Technicians take this part off to reach a delivery robot's battery: it is the rear half of the round base's skin. Positions in mm: x, y rearward from the centre, z from the floor.

- Outside radius at most 255, z from 20 up to covers of radius 245 that begin at 281.6.
- 7 mm stud heads locate it: (±218,80) and (±40,224) on a plate whose top is z=274, and (±218,80) under one whose underside is z=30.
- A tab with its face at y=241 has M4 nuts at (±10,56).
- Dock contact block, 99 x 59 x 7, at z=142: M4 on 56 x 32, and two 8 mm terminals 32 apart, one above the other. Its 4 mm contacts should end near the skin.
- Stop button for a keyed 22 hole; charge socket and two switches for 16 holes. From these and the dock contacts seven leads run to plugs on a board inside.
- The front skirt's edge ends 6.4 away and moves toward it; no view inside.
- Boards inside need air.

2,000 a year, removed rearward without losing parts.

Removal settles the layout. All six lugs are forks that open along the way off, so the skirt draws straight back once two screws are out. Its leads still tie it to the board inside: they need some 300 mm of slack, so that a hand can reach and pull their plugs before the skirt is carried away. The same direction is the mould's draw: painted ABS, 3 mm walls.

Buttons and contacts need flat seats on a round skin, so there are three sunken panels. The controls sit in one 136 x 64 mm, the contact block in one 100 x 60 mm at y=236, which brings the contacts' faces to y=247, close to the 250 mm skin. A small one takes the two screws. Plain 4.5 mm holes would let these fall free once they are undone, and they could be lost. So each hole has a seat 10 mm across and 1.2 mm deep in the panel's back, for a nylon retaining washer that grips the thread; 1.8 mm of wall stays under the screw's head. All holes run along the draw and are moulded; the button's has a key recess, so the button cannot turn.

Ten slots, 36 x 4 mm, beside the contacts let air in. At each side a thin lap reaches forward behind the front skirt's edge and shuts the gap while leaving that skirt free to move.

The part in CadQuery (millimetres):

```python
"""Rear skirt."""

import math
import cadquery as cq

WALL = 3
SEAM = 0.4
BASE_R = 250
SKIRT_Z = 25
WAIST_Z = 280
LIP_R = 239.5
LIP_FALL = 5
LUGS, LUG_DRAFT = [(-218, -80), (-40, -224), (40, -224), (218, -80)], 0.55
LOW_LUGS, SKIRT_LAP = LUGS[::3], 12
STUD_D = 7  # the skirts hang on the heads of M4 cap screws
PANEL_Y, PANEL_Z, PANEL_W, PANEL_H, PANEL_PITCH, SWITCH_PITCH = 232, 232, 136, 64, 44, 28
KEYWAY_W, KEYWAY_OUT = 3.2, 13  # the key recess of a 22.3 mm hole to IEC 60947-5-1
LATCH_Y, LATCH_Z, LATCH_SCREWS = 244, 56, 20  # where the rear skirt is screwed to the battery strap
RETAINER_D, RETAINER_SINK = 10, 1.2  # the seat of the nylon washer that keeps each of these screws in the skirt
DOCK_Y, DOCK_Z, DOCK_W, DOCK_H = 236, 142, 100, 60
CONTACT_PITCH = 32
CONTACT_SCREWS = 56
TERMINAL_D = 8
BODY_R = 245
PLATE_Z = 30
BODY_Z = 270
BODY_T = 4
BODY_TOP = BODY_Z + BODY_T
CLEAR = {3: 3.4, 4: 4.5, 5: 5.5, 6: 6.6}


def tan(degrees):
    return math.tan(math.radians(degrees))


def grid(size, y=0):
    """The four corners of a pattern about (0, y)."""
    return [(i * size[0] / 2, y + j * size[1] / 2) for i in (-1, 1) for j in (-1, 1)]


def mirrored(points):
    """A half outline, followed by its mirror image."""
    return [*points, *((-x, y) for x, y in points[::-1] if x)]


REAR_SEAM = SEAM / 2
CONTACT_HOLES = grid((CONTACT_SCREWS, CONTACT_PITCH), DOCK_Z)
TERMINALS = [(0, DOCK_Z + s * CONTACT_PITCH / 2) for s in (-1, 1)]
LATCH_HOLES = [(s * LATCH_SCREWS / 2, LATCH_Z) for s in (-1, 1)]
SWITCH_Z, RELEASE_Z = PANEL_Z + SWITCH_PITCH / 2, PANEL_Z - SWITCH_PITCH / 2
PANEL_HOLES = [(-PANEL_PITCH, PANEL_Z, 16), (PANEL_PITCH, SWITCH_Z, 16), (PANEL_PITCH, RELEASE_Z, 16), (0, PANEL_Z, 22)]  # charge socket, power switch, brake release, stop button


def drum(inset):
    """The base's outside, or with an inset the room in it, under the lip at the waist."""
    r = BASE_R - inset
    if inset:
        points = [(0, 0), (r, 0), (r, WAIST_Z - 3.9), (LIP_R, WAIST_Z - 3.1), (LIP_R, WAIST_Z + 9), (0, WAIST_Z + 9)]
    else:
        lip = [(x, WAIST_Z + (BODY_R - x) * tan(LIP_FALL)) for x in (r, LIP_R - 2)]
        points = [(0, SKIRT_Z), (r, SKIRT_Z), *lip, (0, lip[1][1])]
    body = cq.Workplane("YZ").polyline(points).close().revolve(360, (0, 0, 0), (0, 1, 0))
    if not inset:
        body = body.edges(cq.selectors.RadiusNthSelector(-1)).edges(">Z").fillet(4)
        body = body.faces("<Z").edges().chamfer(1)
    return body


def recess(y, z, w, h, grow):
    """A flat sunken panel in the rear."""
    depth = 35

    def outline(g):
        return cq.Sketch().rect(w + 2 * g, h + 2 * g).vertices().fillet(10 + g).reset()

    plane = cq.Plane(origin=(0, y - grow, z), xDir=(1, 0, 0), normal=(0, 1, 0))
    mouth = outline(grow + depth * tan(3)).moved(cq.Location(cq.Vector(0, 0, depth)))
    return cq.Workplane(plane).placeSketch(outline(grow), mouth).loft()


def blade(x, y, z, w, t, length):
    """A rib or lug whose tip is w x t at a point; it thickens toward the front."""
    grow = 2 * length * tan(LUG_DRAFT)
    return (
        cq.Workplane("XZ", origin=(x, y, z))
        .rect(w, t)
        .workplane(offset=length)
        .rect(w + grow, t + grow)
        .loft()
    )


def skirt_lugs():
    """Drawn for the front. Four forks lie on the body plate, astride its studs. Two lugs lie under the base plate: the rear skirt's are forks too,
    so that it draws off once its two screws are out."""
    rail, tip, length, slot = 0.42, 10, 70, STUD_D / 2 + 0.7
    t, off = WALL - rail - 2 * tip * tan(LUG_DRAFT), (WALL + rail) / 2
    lugs = cq.Workplane("XY")
    for x, y, z, away in [(x, y, BODY_TOP, 1) for x, y in LUGS] + [(x, y, PLATE_Z, -1) for x, y in LOW_LUGS]:
        lugs = lugs.union(blade(x, y + tip, z + away * off, 19, t, length))
        for s in (-1, 1):
            lugs = lugs.union(
                cq.Workplane("XY", origin=(x + s * 7, y, z))
                .polyline(mirrored([(1, tip - length), (0.4, 5)]))
                .close()
                .extrude(away)
            )
        lugs = lugs.cut(
            cq.Workplane("XY", origin=(x, y + 0.4, z))
            .circle(slot)
            .extrude(away * 2 * WALL)
            .polyline(mirrored([(slot, 0), (slot + 20 * tan(2), 20)]))
            .close()
            .extrude(away * 2 * WALL)
        )
    middle, high = (SKIRT_Z + WAIST_Z - 3) / 2, WAIST_Z - SKIRT_Z - 9
    for s in (-1, 1):  # a lap behind the bumper's edge shuts the gap
        lugs = lugs.union(blade(s * (BASE_R - 4.8), SKIRT_LAP, middle, 1.4, high, 60))
        lugs = lugs.union(blade(s * (BASE_R - 3.6), -REAR_SEAM, middle, 2.4, high, 40))
    return lugs.intersect(cq.Workplane("XY").circle(BASE_R - 2.5).extrude(WAIST_Z))


def rear_skirt_body(inset):
    return (
        drum(inset)
        .rotate((0, 0, 0), (0, 0, 1), 180)
        .cut(recess(PANEL_Y, PANEL_Z, PANEL_W, PANEL_H, inset))
        .cut(recess(DOCK_Y, DOCK_Z, DOCK_W, DOCK_H, inset))
        .cut(recess(LATCH_Y, LATCH_Z, LATCH_SCREWS + 24, 24, inset))
    )


def rear_plane(y):
    """A workplane that looks into the skirt from behind, at y."""
    return cq.Workplane("XZ", origin=(0, y, 0))


rear_half = cq.Workplane("XY", origin=(0, REAR_SEAM, 0)).box(
    2 * BASE_R + 20, BASE_R + 10, WAIST_Z + 20, centered=(True, False, False)
)
skirt = (
    rear_skirt_body(0)
    .cut(rear_skirt_body(WALL))
    .intersect(rear_half)
    .union(skirt_lugs().rotate((0, 0, 0), (0, 0, 1), 180))
)
for x, z, d in PANEL_HOLES:
    skirt = skirt.cut(rear_plane(PANEL_Y).center(x, z).circle((d + 0.3) / 2).extrude(WALL))
skirt = (
    skirt.cut(rear_plane(DOCK_Y).pushPoints(CONTACT_HOLES).circle(CLEAR[4] / 2).extrude(WALL))
    .cut(rear_plane(DOCK_Y).pushPoints(TERMINALS).circle((TERMINAL_D + 1) / 2).extrude(WALL))
    .cut(rear_plane(LATCH_Y).pushPoints(LATCH_HOLES).circle(CLEAR[4] / 2).extrude(WALL))
    .cut(rear_plane(LATCH_Y - WALL).pushPoints(LATCH_HOLES).circle(RETAINER_D / 2).extrude(-RETAINER_SINK))
    .cut(rear_plane(PANEL_Y).center(KEYWAY_OUT / 2, PANEL_Z).rect(KEYWAY_OUT, KEYWAY_W).extrude(WALL))
)
# vents on both sides of the dock contacts
vents = [(s * 85, DOCK_Z + 10 * k) for s in (-1, 1) for k in range(-2, 3)]
skirt = skirt.cut(rear_plane(BASE_R + 1).pushPoints(vents).slot2D(36, 4).extrude(30))

result = skirt
```
